At the head of a hoisted door gripper, this part reaches back from the column to where the rope pulls. The column is a 70 mm square tube with 3 mm walls, its top cut at 45 degrees. Measured back from the column's centreline, the rope's line is at 125 mm. Two upright plates, 10 mm thick and 70 mm wide, are welded on top with their outer faces at 75 and 175 mm, and a small valve's tab sits between them. The rope pulls with 2.0 kN, or 3.1 kN at the proof test. A turning door's corner passes 154 mm below the part's centreline, or 63 mm when the door is gripped 100 mm off its middle. Twenty are needed a year.

The pull acts 125 mm from the column, so the corner sees 3,100 N × 0.125 m = 388 N m at the proof test. I use the column's own section, 70 by 70 by 3 mm in S355. Its section modulus is about 16,400 mm³, which gives 24 MPa, so the arm needs no gusset.

The front end is sawn at 45 degrees to meet the column's mitre. The walls then run into each other all round, and one weld closes the joint. A square butt joint would leave an open tube end to cap.

The arm ends 185 mm from the column's centreline, 10 mm past the rear plate, which leaves room for its weld. Its underside is 35 mm below the centreline, clear of the door's corner. Two saw cuts make the part.

The model, in FreeCAD:

```python
"""Top arm. The column's centreline crosses the arm's at the origin; z runs back and y runs down.

COLUMN_Y and TOP_ARM_END are measured from a plane 150 mm behind the column's centreline.
"""

import math

import FreeCAD as App
import Part
from FreeCAD import Vector


class Tube:
    def __init__(self, w, h, wall, r):
        self.w = w
        self.h = h
        self.wall = wall
        self.r = r


COLUMN_TUBE = Tube(70, 70, 3, 6)
COLUMN_Y = -150
TOP_ARM_END = 35


def rounded_rectangle(w, h, r):
    x, y = w / 2 - r, h / 2 - r
    centres = [Vector(x, y, 0), Vector(-x, y, 0), Vector(-x, -y, 0), Vector(x, -y, 0)]
    arcs = [
        Part.ArcOfCircle(Part.Circle(c, Vector(0, 0, 1), r), i * math.pi / 2, (i + 1) * math.pi / 2)
        for i, c in enumerate(centres)
    ]
    edges = []
    for i, arc in enumerate(arcs):
        edges.append(arc.toShape())
        edges.append(Part.LineSegment(arc.EndPoint, arcs[(i + 1) % 4].StartPoint).toShape())
    return Part.Face(Part.Wire(edges))


def tube_section(tube):
    outer = rounded_rectangle(tube.w, tube.h, tube.r)
    inner = rounded_rectangle(tube.w - 2 * tube.wall, tube.h - 2 * tube.wall, tube.r - tube.wall)
    return outer.cut(inner).Faces[0]


section = tube_section(COLUMN_TUBE).translated(Vector(0, 0, -COLUMN_TUBE.h))
arm = section.extrude(Vector(0, 0, TOP_ARM_END - COLUMN_Y + COLUMN_TUBE.h))

# 45 degree mitre through the origin
w, s = COLUMN_TUBE.w, 2 * COLUMN_TUBE.h
mitre = Part.Face(Part.makePolygon([
    Vector(-w, -s, -s),
    Vector(-w, s, -s),
    Vector(-w, s, s),
    Vector(-w, -s, -s),
])).extrude(Vector(2 * w, 0, 0))

result = arm.cut(mitre)
Part.show(result)
```
